The rover's forward camera and a spot lamp need a housing on top of the front mast. Forty a year, outdoors, in sun and showers.

The datum is the mast's axis at the height of the lens. The mast is a 25 mm tube with a 1.5 mm wall that ends 44 mm below. It has a pilot hole for a 2.9 mm screw at the back, 62 mm below the datum. Camera and lamp both look forward, 86 and 136 mm to the left of the mast. The camera is 21 mm in diameter and 37 mm long, with a 25 mm collar whose back lies 8 mm behind the lens's front. The lamp is 28 mm, 28 mm deep, with a 33 mm bezel that adds 2.5 mm in front. Both are bedded in silicone, and their cables go down the mast.

The right end closes with an existing round cap, 88 mm across. It seats 39 mm right of the mast and has an 81.4 mm spigot, 14 mm long, with two pilot holes for 2.9 mm screws halfway along it, 30° above and below straight back. Neither lens nor bezel should stick out where a branch can catch it. Allow for a 50 N knock.

At forty a year a mould doesn't pay, so I sinter it from PA12 powder and paint it white against the sun.

The cap fixes the barrel at 88 mm outside with a 3 mm wall, which leaves 0.3 mm around the spigot. It reaches 165 mm to the left, past the lamp.

Across the front I cut a flat 5 mm deep. That makes it 40.7 mm high, enough for the 33 mm bezel, and keeps lens and bezel behind the barrel's foremost line. Behind it, two sockets 16 mm deep hold camera and lamp, and a 29 mm recess takes the camera's collar.

The neck is 36 mm thick and grips 31 mm of the mast, with one cross screw at the back. A 19 mm passage above leads the cables into the barrel. A 50 N knock on the far end puts 50 × 165 / 12.5 = 660 N on that screw. That is near the limit of the nylon around it, and still to be tested.

The part in CadQuery (millimetres):

```python
"""Head. The barrel about x, with its two windows toward -y and a neck below."""

from math import cos, radians, sin, sqrt
import cadquery as cq

CLEAR = {2.5: 2.7, 3: 3.4, 4: 4.5, 5: 5.5, 6: 6.6, 8: 9}  # clearance holes, ISO 273
MAST_D = 25
PRINT_WALL = 3
PRINT_PLAY = 0.3
HEAD_R = 44
HEAD_FROM = -42
HEAD_TO = 165
HEAD_FLAT, HEAD_FLAT_FROM, HEAD_FLAT_TO, HEAD_RAMP = 39, 52, 157, 6
HEAD_NECK_R, HEAD_NECK_DROP = 18, 75
HEAD_SEAT, HEAD_PIN_DROP, HEAD_CAP_SPIGOT = 44, 62, 14
HEAD_CAMERA_X = 86
HEAD_CAMERA_D = 21
HEAD_RECESS = 29
HEAD_LAMP_X = 136
HEAD_LAMP_D = 28


def polar(r, angle, offset=0):
    """The point r along a direction, and offset to its left."""
    c, s = cos(radians(angle)), sin(radians(angle))
    return (r * c - offset * s, r * s + offset * c)


def radial(r, angle, z):
    return cq.Plane((*polar(r, angle), z), (0, 0, 1), (*polar(1, angle), 0))


HEAD_OPEN = HEAD_FROM + PRINT_WALL
CAP_PIN_X = HEAD_OPEN + HEAD_CAP_SPIGOT / 2
CAP_PINS = [cq.Plane((CAP_PIN_X, *polar(HEAD_R - 0.2, a)), (1, 0, 0), (0, *polar(1, a))) for a in (-30, 30)]  # at the back
HEAD_SOCKET = 16

w = PRINT_WALL
open_end = (HEAD_OPEN, 0, 0)
head = (
    cq.Workplane("YZ", origin=open_end)
    .circle(HEAD_R)
    .extrude(HEAD_TO - HEAD_OPEN)
    .faces(">X")
    .edges()
    .fillet(1)
)
flat = (
    cq.Workplane("XY")
    .polyline([
        (HEAD_FLAT_FROM - HEAD_RAMP, -HEAD_R - 0.5),
        (HEAD_FLAT_TO + HEAD_RAMP, -HEAD_R - 0.5),
        (HEAD_FLAT_TO, -HEAD_FLAT),
        (HEAD_FLAT_FROM, -HEAD_FLAT),
    ])
    .close()
    .extrude(HEAD_R, both=True)
)
neck = cq.Workplane("XY").circle(HEAD_NECK_R).extrude(-HEAD_NECK_DROP)
head = head.cut(flat).union(neck)

# the bore, round at the open end and flat behind the windows
bore_r = HEAD_R - w
bore_flat = w - HEAD_FLAT
half = sqrt(bore_r**2 - bore_flat**2)
round_bore = (
    cq.Workplane("YZ", origin=open_end)
    .circle(bore_r)
    .extrude(HEAD_FLAT_FROM - HEAD_RAMP - HEAD_OPEN - w)
)
flat_bore = (
    cq.Workplane("YZ", origin=open_end)
    .moveTo(bore_flat, -half)
    .threePointArc((bore_r, 0), (bore_flat, half))
    .close()
    .extrude(HEAD_TO - HEAD_OPEN - w)
)
head = head.cut(round_bore).cut(flat_bore)

# camera and lamp sockets
camera = cq.Workplane("XZ", origin=(HEAD_CAMERA_X, -HEAD_FLAT, 0))
lamp = cq.Workplane("XZ", origin=(HEAD_LAMP_X, -HEAD_FLAT, 0))
head = (
    head.union(camera.circle(HEAD_RECESS / 2 + 2).extrude(-HEAD_SOCKET))
    .copyWorkplane(camera)
    .cboreHole(HEAD_CAMERA_D + 0.3, HEAD_RECESS, 5, HEAD_SOCKET)
)
head = (
    head.union(lamp.circle(HEAD_LAMP_D / 2 + w).extrude(-HEAD_SOCKET))
    .copyWorkplane(lamp)
    .hole(HEAD_LAMP_D + 0.3, HEAD_SOCKET)
)

# mast seat, from below
head = head.copyWorkplane(cq.Workplane("YX", origin=(0, 0, -HEAD_NECK_DROP))).cboreHole(
    MAST_D - 2 * w, MAST_D + PRINT_PLAY, HEAD_NECK_DROP - HEAD_SEAT, HEAD_NECK_DROP
)

# pin holes, each with a flat for the screw head
for pin in (radial(HEAD_NECK_R - 0.5, 90, -HEAD_PIN_DROP), *CAP_PINS):
    head = head.copyWorkplane(cq.Workplane(pin).workplane(offset=1)).cboreHole(CLEAR[3], 6, 1, 2 * w + 1)

result = head
```
